Please design the anchor for a robot arm's pull wire; it is also how we set the wire's tension. 40 a year, two per robot.

The arm is a round 2.5 mm rod, and its axis is the datum line. The wire is 0.15 mm thick and reaches 90 °C. It arrives as a hairpin from the shoulder: two parallel legs 2.7 mm apart, 3.2 mm above the rod's axis, with the closed end about 60 mm from the shoulder pin. The loop must be easy to drop on, but it must not jump off when the wire goes slack or the arm is flung up.

At assembly the part is drawn along the rod until the wire is tight, then locked there. It must be possible to free it and set it again when the wire is renewed. With the arm blocked, the two legs together pull 7.8 N toward the shoulder.

To set the tension the part has to slide, so it is a plain sleeve with a 2.6 mm bore on the 2.5 mm rod, 5.8 mm long and 4.8 mm across. Once tight, it is locked with a glue that a debonder releases. Over the rod's 45 mm² inside the sleeve, 7.8 N is only 0.17 MPa.

The hook is a round post of 2.5 mm, which suits legs 2.7 mm apart. The wire sits 0.8 mm above the sleeve, so bending at the post's foot is 7.8 x 0.8 / 1.53 = 4 MPa.

A cap 0.8 mm thick starts 3.3 mm above the axis, just over the wire. Its pointed nose reaches forward over the closed end, 1.65 mm past the post, and keeps a slack loop from lifting off.

The wire presses on the post with up to 7.8 / (2.5 x 0.15) = 21 MPa at 90 °C, and plain clear resin softens at about 60 to 70 °C. So I print it in a clear high-temperature resin and cure it with heat. The bore is upright and the rear end down: the cap's rear edge needs a small support, but none marks the front of the post, the side where the wire lies. That side is polished.

CAD program (OpenSCAD, mm):

```openscad
// Hook collar. Along y from its rear end. The wire turns round the post, under the pointed cap.

$fn = 96;

DOWEL = 2.5;
SLEEVE = 4.8;
SLEEVE_ROUND = 0.4;  // the blend on its rim
BORE = DOWEL + 0.1;  // glue gap
LEAD_IN = 0.3;  // chamfer at both ends of the bore
COLLAR_LENGTH = 5.8;
HOOK_AT = 2.6;  // from the collar's rear end
HOOK_D = 2.5;
CAP_UNDER = 3.3;
CAP_THICK = 0.8;
CAP_WIDTH = 2.9;
CAP_NOSE = 2.9;
CAP_ROUND = 0.5;

half = CAP_WIDTH / 2;
nose_r = (half * half + CAP_NOSE * CAP_NOSE) / CAP_WIDTH;  // the arcs from the cap's sides to its point
eps = 0.01;

module sleeve() {
    rotate([-90, 0, 0])
        rotate_extrude()
            hull() {
                square([SLEEVE / 2 - SLEEVE_ROUND, COLLAR_LENGTH]);
                for (y = [SLEEVE_ROUND, COLLAR_LENGTH - SLEEVE_ROUND])
                    translate([SLEEVE / 2 - SLEEVE_ROUND, y])
                        circle(SLEEVE_ROUND);
            }
}

module bore() {
    r = BORE / 2;
    rotate([-90, 0, 0])
        rotate_extrude()
            polygon([
                [0, -eps],
                [r + LEAD_IN + eps, -eps],
                [r, LEAD_IN],
                [r, COLLAR_LENGTH - LEAD_IN],
                [r + LEAD_IN + eps, COLLAR_LENGTH + eps],
                [0, COLLAR_LENGTH + eps]
            ]);
}

// Disc with a rounded top edge
module disc(r) {
    rotate_extrude()
        polygon([
            [0, 0],
            [r, 0],
            for (a = [0 : 3.75 : 90])
                [r - CAP_ROUND * (1 - cos(a)), CAP_THICK - CAP_ROUND * (1 - sin(a))],
            [0, CAP_THICK]
        ]);
}

// Round at the back, two arcs meeting in a point at the front
module cap() {
    hull() {
        disc(half);
        intersection() {
            translate([half - nose_r, 0, 0]) disc(nose_r);
            translate([nose_r - half, 0, 0]) disc(nose_r);
            translate([-CAP_WIDTH, 0, -eps])
                cube([2 * CAP_WIDTH, 2 * CAP_NOSE, CAP_THICK + 2 * eps]);
        }
    }
}

difference() {
    union() {
        sleeve();
        translate([0, HOOK_AT, 0])
            cylinder(d = HOOK_D, h = CAP_UNDER + eps);
        translate([0, HOOK_AT, CAP_UNDER])
            cap();
    }
    bore();
}
```
